This housing carries a wheel's shaft on the outside of an amphibious vehicle. Datum: the axle plate's outer face, on the axle; Z outboard.

- Plate: 12.7 mm thick, 120.8 mm hole; behind it a bell with a 120 H8 bore that centres the housing. Six M12 on 160 mm. Two countersunk screws at 30° and 210° on that circle must be sealed over.
- Frame rail, 44.45 mm, its axis 110 mm from the axle, beside the plate.
- Bearings: 75 x 16 at Z 44 to 60, floating; 90 x 20 at Z 176 to 196, located.
- Seal cover: 126 mm, at Z 200; 4 mm spigot, six M6 on 112 mm, O-ring 90 x 2.
- Coupling: 82 mm across, up to Z 30.

The outer bearing loads it with 5.7 kN, and 4.5 kN more in skid turns. Sea outside, dry inside. 400 a year.

Both bearing seats must share one axis, so they are bored in one chucking. I turn the housing from 6061-T6 bar and anodise it; a casting would need the same machining.

The flange is 190 mm across and 16 mm thick, milled to flats 168 mm apart. The rail's edge is 87.8 mm from the axle, so 3.8 mm stays free.

Between the bearings the outside narrows to 100 mm over an 83 mm bore. At the inner end of that bore the moment is at most (5.7 + 4.5) kN × 116 mm = 1,180 N m, or 23 MPa. The step from 83 to 90 mm locates the outer bearing. The inner seat has 2 mm to spare at each side, so its bearing can float.

The bore opens to 100 mm round the coupling. A 119.95 mm spigot, 17.7 mm long, passes the plate and enters the bell by 5 mm. One O-ring groove inside the screw circle and eight small glands, round six bolts and two screw heads, seal the face against the plate. The sea could still creep under the bolt heads and down their holes, so each M12 head also needs a bonded sealing washer, 12.7 x 20 x 1.5 mm.

The model, in CadQuery:

```python
"""Bearing cartridge."""

import math
import cadquery as cq

RAIL_D = 44.45
RAIL_Y = 550
PLATE_T = 12.7
PLATE_OUT = RAIL_Y - RAIL_D / 2
BEARING_D = 90
BEARING_W = 20
BEARING_SHOULDER = 83
FLOAT_D = 75
FLOAT_W = 16
FLOAT_ROOM = 2
BEARING_SPAN = 134  # as far as a boring bar reaches in one chucking
V_RING_W = 9
COLLAR_L = 5
FIT = 0.05
LEAD = 1
CARTRIDGE_L, CARTRIDGE_D, CARTRIDGE_WAIST, CARTRIDGE_RELIEF = 200, 126, 100, 100
FLANGE_D, FLANGE_T, FLANGE_FLATS, FLANGE_CIRCLE, SPIGOT_D, SPIGOT_L = 190, 16, 168, 160, 120, PLATE_T + 5
FLANGE_GROOVE, GROOVE_WIDE, GROOVE_DEEP = 134.5, 3.4, 1.9  # O-ring 130 x 2.5, which clings to the groove's inner wall
SCREW_GLAND_D = 17.8
SCREW_GLAND_DEEP = 1.5
COVER_T = 26
COVER_SPIGOT = 4
COVER_CIRCLE = 112
COVER_GLAND_D, COVER_GLAND_DEEP = 96, 1.5  # O-ring 90 x 2
LAND_L = COLLAR_L + V_RING_W + COVER_T + COVER_SPIGOT
NUT_Z = -LAND_L - BEARING_SPAN - (BEARING_W + FLOAT_W) / 2
COVER_Y = PLATE_OUT + CARTRIDGE_L
STAR_Y = COVER_Y + COVER_T + V_RING_W + COLLAR_L
CORE = {6: 5}


def ring_of(circle, count, start=0):
    return [(circle / 2 * math.cos(math.radians(a)), circle / 2 * math.sin(math.radians(a))) for a in (start + 360 * k / count for k in range(count))]


def turned(*points):
    """A solid of revolution about Z through (diameter, z) points."""
    return cq.Workplane("XZ").polyline([(d / 2, z) for d, z in points]).close().revolve(360, (0, 0, 0), (0, 1, 0))


def ring(outside, bore, low, high):
    return turned((bore, low), (outside, low), (outside, high), (bore, high))


def blind_thread(size, depth):
    """The room of a tapped hole that runs down from z = 0."""
    return turned((0, 0), (size, 0), (size, -depth), (CORE[size], -depth), (CORE[size], -depth - 4), (0, -depth - 4 - 0.3 * CORE[size]))


SHOULDER_AT, FLOAT_AT = CARTRIDGE_L - COVER_SPIGOT - BEARING_W, STAR_Y + NUT_Z - PLATE_OUT
CARTRIDGE_SPIGOT = [(SPIGOT_D - FIT - 2 * LEAD, -SPIGOT_L), (SPIGOT_D - FIT, -SPIGOT_L + LEAD), (SPIGOT_D - FIT, 0), (FLANGE_D, 0)]
CARTRIDGE_NECK = [(CARTRIDGE_D, FLANGE_T + 4), (CARTRIDGE_WAIST, FLANGE_T + 34), (CARTRIDGE_WAIST, CARTRIDGE_L - 52), (CARTRIDGE_D, CARTRIDGE_L - 25)]
CARTRIDGE_SEATS = [(COVER_GLAND_D, CARTRIDGE_L), (COVER_GLAND_D, CARTRIDGE_L - COVER_GLAND_DEEP), (BEARING_D + LEAD, CARTRIDGE_L - COVER_GLAND_DEEP), (BEARING_D, CARTRIDGE_L - COVER_GLAND_DEEP - LEAD / 2), (BEARING_D, SHOULDER_AT),
                   (BEARING_SHOULDER, SHOULDER_AT), (BEARING_SHOULDER, FLOAT_AT + FLOAT_W + 10), (FLOAT_D, FLOAT_AT + FLOAT_W + FLOAT_ROOM)]
CARTRIDGE_MOUTH = [(FLOAT_D, FLOAT_AT - FLOAT_ROOM), (CARTRIDGE_RELIEF, FLOAT_AT - 20), (CARTRIDGE_RELIEF, -SPIGOT_L)]
COVER_THREAD = 13
COVER_SCREWS, FLANGE_SCREWS, BELL_SCREWS = ring_of(COVER_CIRCLE, 6), ring_of(FLANGE_CIRCLE, 6), ring_of(FLANGE_CIRCLE, 2, 30)

body = turned(*CARTRIDGE_SPIGOT, (FLANGE_D, FLANGE_T), (CARTRIDGE_D, FLANGE_T), *CARTRIDGE_NECK, (CARTRIDGE_D, CARTRIDGE_L), *CARTRIDGE_SEATS, *CARTRIDGE_MOUTH)
body = body.intersect(cq.Workplane("XY").box(2 * FLANGE_D, FLANGE_FLATS, 4 * CARTRIDGE_L))  # the flats clear the rails
body = body.cut(ring(FLANGE_GROOVE + GROOVE_WIDE, FLANGE_GROOVE - GROOVE_WIDE, 0, GROOVE_DEEP))
body = body.cut(cq.Workplane("XY").pushPoints(FLANGE_SCREWS).circle(13.5 / 2).extrude(FLANGE_T))
body = body.cut(cq.Workplane("XY").pushPoints(FLANGE_SCREWS + BELL_SCREWS).circle(SCREW_GLAND_D / 2).extrude(SCREW_GLAND_DEEP))
for x, y in COVER_SCREWS:
    body = body.cut(blind_thread(6, COVER_THREAD).translate((x, y, CARTRIDGE_L)))

result = body
```
